We need the lower lengthwise member for the frame of a 1.1 t driverless vehicle. Measure x from midway between the axles, positive to the rear, and z from the road.

- Uprights, 63.5 mm long and 38.1 mm wide, stand on it at x = -840, -620 and 915, with their feet at z = 203.5.
- Cross members rest on it at x = ±330.
- Ties 63.5 mm tall, centred at z = 171.75, meet its inner side at x = -840, -620, 613 and 847.
- Suspension brackets, 40 mm tall, sit on its outer side at x = -840 and -620, centred at z = 178.
- A plastic tray hangs under it from M5 screws at x = ±250.
- Welded steel caps, 1.5 mm thick, close both its ends.

The worst bending moment, shock included, is 1.5 kN m in the upright plane, between the cross members. It lives in road spray and salt. Yearly need: 2,000.

The ties are 63.5 mm tall and the uprights 38.1 mm wide, so a box tube of just that section gives every neighbour a full face to be welded to. It is S235, sawn to 1,818.5 mm, which ends it flush with the outermost uprights.

The bending moment settles the wall. At the tray's screw holes, 2.5 mm gives about 200 MPa against a yield of 235. A 2 mm wall would reach about 245 and yield.

The tray's screws need threads that the wall cannot give, so two 7 mm holes in the underside take M5 rivet nuts. Two 8 mm holes, 40 mm from the ends, let water out and let cavity wax in after coating. All holes are in the underside, so one jig setting drills them.

The part in CadQuery (millimetres):

```python
"""Low rail. x is measured as in the brief; z = 0 is the tube's middle, 171.75 above the road."""

import cadquery as cq

AXLE_X = 730
TUBE_A, TUBE_B, WALL, TUBE_CORNER = 63.5, 38.1, 2.5, 1.5
PIVOT_SPAN = 110
REAR_POST_X = 915
TOWER_X = [-AXLE_X - PIVOT_SPAN, -AXLE_X + PIVOT_SPAN]
LOW_FRONT, FRAME_END = TOWER_X[0] - TUBE_A / 2, REAR_POST_X + TUBE_A / 2
WEEP, WEEP_IN = 8, 40  # the capped tubes drain through holes in their floors, and get cavity wax through them after coating
TRAY_SCREW_X = (-250, 250)
NUT_HOLE = 7


def rounded(w, h, r):
    """A bar with rounded corners, as long as the rail."""
    return (
        cq.Workplane("YZ", origin=(LOW_FRONT, 0, 0))
        .rect(w, h)
        .extrude(FRAME_END - LOW_FRONT)
        .edges("|X")
        .fillet(r)
    )


def holes(d, xs):
    """Cutters from the tube's underside up into its cavity."""
    return (
        cq.Workplane("XY", origin=(0, 0, -TUBE_A / 2))
        .pushPoints([(x, 0) for x in xs])
        .circle(d / 2)
        .extrude(TUBE_A / 2)
    )


tube = rounded(TUBE_B, TUBE_A, TUBE_CORNER * WALL).cut(
    rounded(TUBE_B - 2 * WALL, TUBE_A - 2 * WALL, (TUBE_CORNER - 1) * WALL)
)

result = (
    tube
    .cut(holes(WEEP, (LOW_FRONT + WEEP_IN, FRAME_END - WEEP_IN)))
    .cut(holes(NUT_HOLE, TRAY_SCREW_X))
)
```
